- Ties the front and rear legs on one side of a drone's landing gear.
- Datum: midway between the legs, whose axes are at ±145 mm.
- A clamp on each leg has a socket with a 14.6 mm bore, which ends 10 mm short of the leg's axis.
- Two more clamps, also bored 14.6 mm, slide on and sit at ±78 mm. They hold cross ties to the other side.
- In a hard landing a leg pushes its end of this part sideways with 48 N, and the cross tie holds it.
- Knocks from stubble, mud and rinsing.
- 200 needed a year.

Since two clamps must slide along it and two more grip its ends, the part has to be straight, round and of one diameter. Stock tube gives that with a saw cut at each end.

I choose 14.287 mm aluminium tube, which slides in the 14.6 mm bores and is gripped when they are pinched. The length is 2 x (145 - 10) = 270 mm, so the ends meet the sockets' stops and set the distance between the legs.

The sideways push acts 67 mm outside the cross tie: 48 x 67 = 3,200 N mm. With a 0.9 mm wall the section modulus is 119 mm³, so the stress is 27 MPa. There are no holes to weaken it.

CAD program (CadQuery, mm):

```python
"""Brace."""

import cadquery as cq

TUBE_WALL = 0.9
LEG_AT = (180, 145)
BRACE_D = 14.287
TEE_STOP = 10


def tube(diameter, length, wall=TUBE_WALL):
    """A tube along X from 0."""
    return (
        cq.Workplane("YZ")
        .circle(diameter / 2)
        .circle(diameter / 2 - wall)
        .extrude(length)
    )


def make_brace():
    return tube(BRACE_D, 2 * (LEG_AT[1] - TEE_STOP))


result = make_brace()
```
